This tube slides 45 mm forward out of a pipe robot's body and carries the turning head. Datum: front face of the body's floor, tube drawn in, z forward.

- Guide bands, 75 mm bore, 6 mm wide, centred at z 29 and 67; X-ring and scraper ahead of them.
- The floor is 10 mm thick and may be slotted, but not at 0 degrees, where a motor passes, or at 240, where an air way runs. Behind it 11 mm is free, between gears that reach out to radius 35.1 and a 76 mm bore.
- Head bearings: 42 x 7 at z 60 to 67, 47 x 7 at z 69 to 76, then a 47 x 5 seal. The head's flange turns at z 83.
- Inside, a drive unit of 69.94 mm diameter fills z 3 to 53. It has four radial M3 threads at z 7, at 67, 110, 250 and 293 degrees. Its pinion needs a 6 mm bush at radius 25.2, 0 degrees, and its dowel (6 mm) sits at radius 29, 112 degrees.

At full feed, 50 N acts across the cutter at z 280. Wet grit; 40 a year.

The guiding comes first. At full feed the load acts 213 mm ahead of the front band, and the bands are 38 mm apart, so they carry 330 and 280 N. The tube must therefore stay in both. One that ended at the floor would stand at z 45 by then and have left the rear band. I let three tails, 20.5 mm long, run on through slots in the floor. At full feed they still fill the rear band. Between them the wall meets the floor and ends the return stroke.

It is turned from thick-walled stainless 304 hollow bar to 75 mm outside, bored to 70 mm round the drive unit, then ground and hard-chromed against grit. The front is a thick wall with both bearing seats, the seal's seat and two 6 mm reamed holes for bush and dowel. Four countersunk holes take the drive unit's screws.

Between the tails, the wall's end is bevelled so that it slides back into the rear band without cutting it. It runs right up to the tails: a bevel that stopped 2.1 mm short of each would leave six short square edges, which could nick the band, and the X-ring on assembly. The tails' six long outer edges would be sharper still, at 60 degrees, and run through the same band and X-ring. So a 3 mm cutter with a 60 degree point comes in from the rear along the edge of one tail, goes round the wall's end and leaves along the edge of the next, which takes off all twelve. The edges that it leaves on the running surface are blunt, 120 degrees or more. All that it leaves are stoned smooth by hand before the tube is chromed.

The part in CadQuery (millimetres):

```python
"""Feed tube. Its three tails stay in the rear guide band at full feed, 38 behind the front one.

50 N across the cutter then put 330 and 280 N on the bands; with the seals that is 115 N of drag, and 140 N when the drive that swivels the head pushes at its peak of 7 N m.

z = 0 is the axis on which the head swivels, with the tube drawn in; the brief's datum, the front face of the floor, is at z -132."""

import math
import cadquery as cq

CLEAR = {2: 2.4, 2.5: 2.9, 3: 3.4, 4: 4.5, 5: 5.5, 6: 6.6, 8: 9}
SINK = 2.24  # ISO 10642 head, in diameters


def sin(a):
    return math.sin(math.radians(a))


def cos(a):
    return math.cos(math.radians(a))


def polar(r, a, z=0):
    return (r * cos(a), r * sin(a), z)


def around(count, first=0):
    return [first + 360 * k / count for k in range(count)]


def turned(points, angle=360):
    """The solid that the half section through (r, z) sweeps about Z, from +x on."""
    return cq.Workplane("XZ").polyline(points).close().revolve(angle, (0, 0, 0), (0, 1, 0))


TUBE_FRONT = -49.5
FLOOR = (-142, -132)
MODULE = 0.6
PINION_TEETH = 17
ROTATION_TEETH = 67
DRIVE_R = MODULE * (PINION_TEETH + ROTATION_TEETH) / 2
FEED_TUBE_D = 75
FEED_TUBE_BORE = 70
TUBE_WALL_Z = -72
TUBE_END = -152.5
TAIL_BORE = 71
TAIL_GAP = 37
GAP_LEAD_IN = (0.6, 28.7)  # the bevel's depth, and the half angle of the cutter's path, which ends on the tails' edges
LOCK_ANGLES = (67, 110, 250, 293)
FEED_PLATE = (-129, -121)
CAGE_DOWEL_AT = polar(29, 112)[:2]
BEARINGS_Z = (-63, -72)
ROTATION_MOTOR_AT = (DRIVE_R, 0)
GAP_ANGLES = around(3)
TUBE_R = FEED_TUBE_D / 2
FEED_TUBE = [(TAIL_BORE / 2 + 0.3, TUBE_END), (TUBE_R - 0.7, TUBE_END), (TUBE_R, TUBE_END + 1.5), (TUBE_R, TUBE_FRONT - 0.5), (TUBE_R - 0.5, TUBE_FRONT), (24, TUBE_FRONT),
             (23.49, TUBE_FRONT - 0.8), (23.49, BEARINGS_Z[0]), (19.8, BEARINGS_Z[0]),
             (19.8, BEARINGS_Z[1] + 7), (20.99, BEARINGS_Z[1] + 7), (20.99, TUBE_WALL_Z + 0.4), (21.4, TUBE_WALL_Z), (FEED_TUBE_BORE / 2, TUBE_WALL_Z),
             (FEED_TUBE_BORE / 2, FLOOR[0] + 2), (TAIL_BORE / 2, FLOOR[0] + 0.5), (TAIL_BORE / 2, TUBE_END + 0.5)]  # seats for a 6807 and a 6806 bearing
LOCK_Z = sum(FEED_PLATE) / 2
LEAD_IN_R, LEAD_IN_W = TUBE_R + 0.9, GAP_LEAD_IN[0] + 0.9  # path and radius of a 3 mm cutter with a 60 degree point
LEAD_IN_Z = FLOOR[1] + LEAD_IN_W / math.tan(math.radians(30))

result = turned(FEED_TUBE)

# gaps between the tails
notch = (
    cq.Workplane(origin=(18.5, -TAIL_GAP / 2, TUBE_END))
    .box(50 - 18.5, TAIL_GAP, FLOOR[1] - TUBE_END, centered=False)
    .edges("|Z and <X")
    .fillet(10.5)
)
vee = turned([(LEAD_IN_R - LEAD_IN_W, FLOOR[1]), (LEAD_IN_R + LEAD_IN_W, FLOOR[1]), (LEAD_IN_R, LEAD_IN_Z)], 2 * GAP_LEAD_IN[1])
for a in GAP_ANGLES:
    result = result.cut(notch.rotate((0, 0, 0), (0, 0, 1), a))
    ends = [polar(LEAD_IN_R, a + s * GAP_LEAD_IN[1], FLOOR[1]) for s in (-1, 1)]
    for x, y, z in ends:  # the cutter's way in and out takes the sharp edges off the tails
        result = result.cut(cq.Workplane(origin=(x, y, TUBE_END)).circle(LEAD_IN_W).extrude(z - TUBE_END))
    result = result.cut(vee.rotate((0, 0, 0), (0, 0, 1), a - GAP_LEAD_IN[1]))  # leads seals and bands over the end of the wall
    for end in ends:
        result = result.cut(cq.Workplane(obj=cq.Solid.makeCone(LEAD_IN_W, 0, LEAD_IN_Z - FLOOR[1], cq.Vector(*end))))

# countersunk holes for the M3 lock screws
hole_r, sink_r = CLEAR[3] / 2, SINK * 3 / 2
lock_hole = (
    cq.Workplane("XZ", origin=(TUBE_R - 0.2, 0, LOCK_Z))
    .polyline([(1, 0), (1, sink_r), (0, sink_r), (hole_r - sink_r, hole_r), (-2.8, hole_r), (-2.8, 0)])
    .close()
    .revolve(360, (0, 0, 0), (1, 0, 0))
)
for a in LOCK_ANGLES:
    result = result.cut(lock_hole.rotate((0, 0, 0), (0, 0, 1), a))

# reamed holes for the pinion's bush and the motor plate's dowel
ream_r = 5.99 / 2
reamed_hole = turned([(0, 0), (ream_r, 0), (ream_r, 6), (0, 6 + ream_r / math.tan(math.radians(59)))])
for q in (ROTATION_MOTOR_AT, CAGE_DOWEL_AT):
    result = result.cut(reamed_hole.translate((*q, TUBE_WALL_Z)))
```
